We need a cover for the waist pitch drive of a humanoid robot. Two pieces close round the drive, one from the front and one from the rear; 200 pieces a year.

Datum: the vertical yaw axis, at the underside of the yaw bracket.
- The pitch axis runs left to right, 68 mm up. The drive's housing is 108 mm in diameter about it.
- The bracket has upright faces 36 mm ahead of and behind the yaw axis, each with two M3 threads, 12 mm either side of centre and 13 mm up.
- Below the datum a round drum of 91 mm turns against the cover.
- The torso's cheeks swing beside the drive, from 49 mm out on one side and 51 mm on the other.
- The belly cover's edge sweeps 70 mm from the pitch axis, from level to 43° below it.
- Behind that cover, in front, sits a camera. Its lower edge sweeps 61 mm from the pitch axis, from 21° above level to 19° below it.

It carries no load but knocks, indoors. It will be seen.

The drive is in place before its cover, so the cover has to close from two sides. I make both halves the same: one piece, turned round, serves front and rear.

At 200 a year a mould does not pay, so it is printed in PA12 and painted, with a 2.2 mm wall.

The skin starts as a circle of 92 mm, to follow the drum below, and grows to a nearly square section 59 mm deep, which passes in front of the 108 mm housing. A 110 mm bore about the pitch axis keeps 1 mm off that housing. The sides stop at 46 mm, 3 mm short of the nearer cheek, and are cut away round the pitch axis. Higher up, the front narrows to about 69 mm, so that the wall ends in blunt edges beside that bore.

Two 9 mm posts reach back to the bracket's face, with sunk seats for M3 screws.

The belly camera limits the skin's depth. The section 52 mm up is 56.5 mm deep: at 58 mm, the camera's edge would pass the skin by only 0.3 mm when the torso leans fully forward. A painted print varies by as much, so the two could rub. That section is also nearly square, with a fullness of 6; at 4.5, the bore would leave next to no wall at the blunt edges. The least gap to the camera is 1.5 mm, at the skin's top.

CAD program (CadQuery, mm):

```python
"""Waist dome. The front half; the rear one is the same.
x is the robot's left, y its rear, and z is measured up from the floor: the brief's datum lies at z = 1008."""

import math
import cadquery as cq

WAIST_Z = 1076
WALL = 2.2


def section(z, half, front, n, mid):
    """The outline at height z: half wide to each side at y = mid, and forward to y = front. n: 2 an ellipse, 3 full, 6 nearly square."""
    turns = [k * math.pi / 400 for k in range(401)]
    rise = [math.sin(t) ** (2 / n) if 0 < k < 400 else 0 for k, t in enumerate(turns)]
    fine = [
        cq.Vector(half * math.copysign(abs(math.cos(t)) ** (2 / n), math.cos(t)), mid + (front - mid) * r, z)
        for t, r in zip(turns, rise)
    ]
    run = [0]
    for a, b in zip(fine, fine[1:]):
        run.append(run[-1] + (b - a).Length)
    step = run[-1] / 12
    points = [fine[0]]
    for k in range(1, 12):
        s = step * k
        i = max(j for j in range(400) if run[j] <= s)
        points.append(fine[i] + (fine[i + 1] - fine[i]) * ((s - run[i]) / (run[i + 1] - run[i])))
    points.append(fine[-1])
    curve = cq.Edge.makeSpline(
        points,
        tangents=[cq.Vector(0, -step, 0), cq.Vector(0, step, 0)],
        parameters=list(range(13)),
        scale=False,
    )
    return cq.Wire.assembleEdges([curve, cq.Edge.makeLine(points[-1], points[0])])


def even(rows, count=14):
    """Rows at even steps, on curves that pass through the given ones and never overshoot them: a loft through uneven sections bulges."""
    steps = [math.hypot(b[0] - a[0], b[1] - a[1]) for a, b in zip(rows, rows[1:])]
    rates = [[(v - u) / h for u, v in zip(a, b)] for a, b, h in zip(rows, rows[1:], steps)]
    slopes = [
        rates[0],
        *([2 * p * q / (p + q) if p * q > 0 else 0 for p, q in zip(a, b)] for a, b in zip(rates, rates[1:])),
        rates[-1],
    ]
    out = []
    for i in range(count):
        s, k = i * sum(steps) / (count - 1), 0
        while k < len(steps) - 1 and s > steps[k]:
            s, k = s - steps[k], k + 1
        t, h = s / steps[k], steps[k]
        out.append([
            (1 + 2 * t) * (1 - t) ** 2 * a + t * (1 - t) ** 2 * h * p + t * t * (3 - 2 * t) * b + t * t * (t - 1) * h * q
            for a, b, p, q in zip(rows[k], rows[k + 1], slopes[k], slopes[k + 1])
        ])
    return out


def body(rows, half, wall=0.0, past=1.0):
    """A smooth solid up through rows (z, front, n).
    With wall: the room inside, which runs past the open ends and the flat rear."""
    if wall:
        inner = []
        for k, (z, front, n) in enumerate(rows):
            a, b = rows[max(k - 1, 0)], rows[min(k + 1, len(rows) - 1)]
            inner.append((z, front + wall * math.hypot(1, (b[1] - a[1]) / (b[0] - a[0])), n))
        inner[0] = (inner[0][0] - past, *inner[0][1:])
        inner[-1] = (inner[-1][0] + past, *inner[-1][1:])
        rows = inner
    mid = 1 if wall else 0
    wires = [section(z, half - wall, front, n, mid) for z, front, n in even(rows)]
    return cq.Workplane(obj=cq.Solid.makeLoft(wires))


HALF_WIDTH = 46
WAIST_DOME = [(1009, -46, 2), (1022, -47, 2.2), (1040, -53, 3), (1060, -56.5, 6), (1084, -59, 6)]  # at 1060 shallow for the belly camera, and square for the wall beside the bore
CLEAR = 3.4
SPOT = 6.1  # counterbores
DRIVE_OD = 108  # over the gear housing

DOME_SCREWS = [(-12, 1021), (12, 1021)]
YAW_BLOCK = (20, 19, 36)

# The wall of a printed skin, with bosses that grow from its inside
posts = (
    cq.Workplane("XZ", origin=(0, -YAW_BLOCK[2], 0))
    .pushPoints(DOME_SCREWS)
    .circle(9 / 2)
    .extrude(70 - YAW_BLOCK[2])
)
room = body(WAIST_DOME, HALF_WIDTH, WALL).cut(posts)
dome = body(WAIST_DOME, HALF_WIDTH).cut(room)

side_opening = (
    cq.Workplane("YZ", origin=(41, 0, WAIST_Z))
    .moveTo(-44, 20)
    .lineTo(-44, 0)
    .threePointArc((0, -44), (44, 0))
    .lineTo(44, 20)
    .close()
    .extrude(19)
)
dome = dome.cut(side_opening).cut(side_opening.mirror("YZ"))

bore = cq.Workplane("YZ", origin=(0, 0, WAIST_Z)).circle((DRIVE_OD + 2) / 2).extrude(100, both=True)
dome = dome.cut(bore)

# blunt edges beside that cut
blunt = (
    cq.Workplane("XZ")
    .polyline([
        (34.5, WAIST_Z + 20),
        (34.5, WAIST_Z - 30),
        (38, WAIST_Z - 45),
        (60, WAIST_Z - 45),
        (60, WAIST_Z + 20),
    ])
    .close()
    .extrude(100, both=True)
    .edges(cq.selectors.NearestToPointSelector((34.5, 0, WAIST_Z - 30)))
    .fillet(30)
)
dome = dome.cut(blunt).cut(blunt.mirror("YZ"))

# Clearance holes, counterbored from the front down to the seat of the head
seat = -YAW_BLOCK[2] - 3
clearance = cq.Workplane("XZ", origin=(0, seat + 4, 0)).pushPoints(DOME_SCREWS).circle(CLEAR / 2).extrude(5)
counterbores = cq.Workplane("XZ", origin=(0, seat, 0)).pushPoints(DOME_SCREWS).circle(SPOT / 2).extrude(150)
dome = dome.cut(clearance).cut(counterbores)

result = dome
```
